In a hydraulic gripper one piston rod moves two fingers through links. We need the bar that spreads the rod's push to both sides.

Datum: the flat end of the rod, 16 mm in diameter, with an M6 thread 14 mm deep; x points forward. The links hang on 12 mm hardened steel pins at x = 16 mm, 43 mm to each side of the axis, and lie against the bar's two flat faces.

The bar slides 25 mm back and forth between two titanium faces that stand 24.6 mm apart. At the back of the stroke, a wall is 7 mm behind the rod's end. With the jaw shut, the fingers begin 31 mm ahead of it. Their inner corners there are rounded to 12 mm radius, about centres at x = 43 mm, 14 mm to each side of the axis, which leaves room for a screw's head between them.

The rod pushes with 21.4 kN, shared equally by the links. To open the jaw, the rod pulls with 3.3 kN. Seawater is the only lubricant. The yearly need is four.

The bar rubs on titanium and carries steel pins, with only water between. Phosphor bronze runs against both without seizing and stands the sea. At four a year it is milled from bar, and the pin holes are reamed to 12.03 mm.

It is 24 mm thick, which leaves 0.3 mm to each titanium face. Those faces guide it, so the rod isn't twisted.

Bending decides the depth. Each pair of links takes 10.7 kN at 43 mm, which gives about 420 N m at the middle. There the bar is 28 mm deep, 3 mm short of the fingers, and the stress beside the screw hole is about 185 MPa. That calls for bar in a drawn temper. Toward the pins it tapers to round ends of 12 mm radius.

One M6 screw through the middle, from the front, holds it on the rod. In A4-70 it yields at about 9 kN, against the pull of 3.3 kN. Its head, 10 mm wide and 6 mm high, stands on the front face between the fingers' rounded corners, and clears them by 0.7 mm with the jaw shut. The push itself goes through the flat faces.

The part in build123d (millimetres):

```python
"""Crosshead. x points forward along the rod's axis, and the rod's flat end is at x = 234."""

import math
from build123d import *

X = Vector(1, 0, 0)
Z = Vector(0, 0, 1)
ORIGIN = Vector(0, 0, 0)
PORT_THREADS = {14: (1.5, 12.5), 18: (1.5, 16.5), 20: (1.5, 18.5), 27: (2, 25), 33: (2, 31)}  # ISO 9974 ports
METRIC = {3: (0.5, 2.5, 3.4, 6.5, 5.5, 2.5), 4: (0.7, 3.3, 4.5, 8.2, 7, 3), 5: (0.8, 4.2, 5.5, 9.5, 8.5, 4),
          6: (1, 5, 6.6, 11, 10, 5), 8: (1.25, 6.8, 9, 14.5, 13, 6), 10: (1.5, 8.5, 11, 18, 16, 8),
          12: (1.75, 10.2, 13.5, 19.5, 18, 10), 16: (2, 14, 17.5, 26, 24, 14), 60: (2, 58), **PORT_THREADS}
LEAD_IN = 0.5
CROSSHEAD_PIN = (250, 43)
CROSSHEAD_ENDS = (234, 262)
JAW_HALF = 12
JAW_HOLE = 12.03


def seat(at=ORIGIN, way=Z, x=None):
    """A place whose z points along way."""
    return Plane(origin=at, z_dir=way, x_dir=x).location


def linked(turns, closed):
    edges = []
    for k, turn in enumerate(turns):
        if len(turn) == 3:
            edges.append(Edge.make_three_point_arc(*turn))
        if closed or k + 1 < len(turns):
            edges.append(Edge.make_line(turn[-1], turns[(k + 1) % len(turns)][0]))
    return Wire(edges)


def belt(circles):
    """The outline that a belt takes round circles."""
    angles, turns = [], []
    for (x0, y0, r0), (x1, y1, r1) in zip(circles, (*circles[1:], circles[0])):
        angles.append(math.atan2(y1 - y0, x1 - x0) - math.acos((r0 - r1) / math.hypot(x1 - x0, y1 - y0)))
    for k, (x, y, r) in enumerate(circles):
        sweep = (angles[k] - angles[k - 1]) % math.copysign(math.tau, r)
        turns.append([Vector(x + r * math.cos(angles[k - 1] + f * sweep), y + r * math.sin(angles[k - 1] + f * sweep)) for f in (0, 0.5, 1)])
    return Face(linked(turns, True))


def pad(sketch, start, end, plane=Plane.XY, mode=Mode.ADD):
    extrude(plane.offset(start) * sketch, end - start, dir=plane.z_dir, mode=mode)


def bosses(d, spots, way, length, mode=Mode.ADD):
    with Locations(*[seat(spot, way) for spot in spots]):
        Cylinder(d / 2, length, align=(Align.CENTER, Align.CENTER, Align.MIN), mode=mode)


def drilled(d, spots, way, depth):
    bosses(d, spots, way, depth, Mode.SUBTRACT)


def bored(d, spots, way, depth):
    """A seat with its lead-in."""
    drilled(d, spots, way, depth)
    with Locations(*[seat(spot, way) for spot in spots]):
        Cone(d / 2 + LEAD_IN, d / 2, LEAD_IN, align=(Align.CENTER, Align.CENTER, Align.MIN), mode=Mode.SUBTRACT)


def cleared(m, spots, way, depth, sink=0):
    """Clearance holes for screws, counterbored by sink."""
    drilled(METRIC[m][2], spots, way, depth)
    if sink:
        drilled(METRIC[m][3], spots, way, sink)


(x, y), (back, front) = CROSSHEAD_PIN, CROSSHEAD_ENDS
with BuildPart() as crosshead:
    pad(belt([(x, -y, front - x), (x, y, front - x), (back + 8, 10, 8), (back + 8, -10, 8)]), -JAW_HALF, JAW_HALF)
    bored(JAW_HOLE, [(x, s * y, JAW_HALF) for s in (-1, 1)], -Z, 2 * JAW_HALF)
    cleared(6, [X * front], -X, front - back)

result = crosshead.part
```
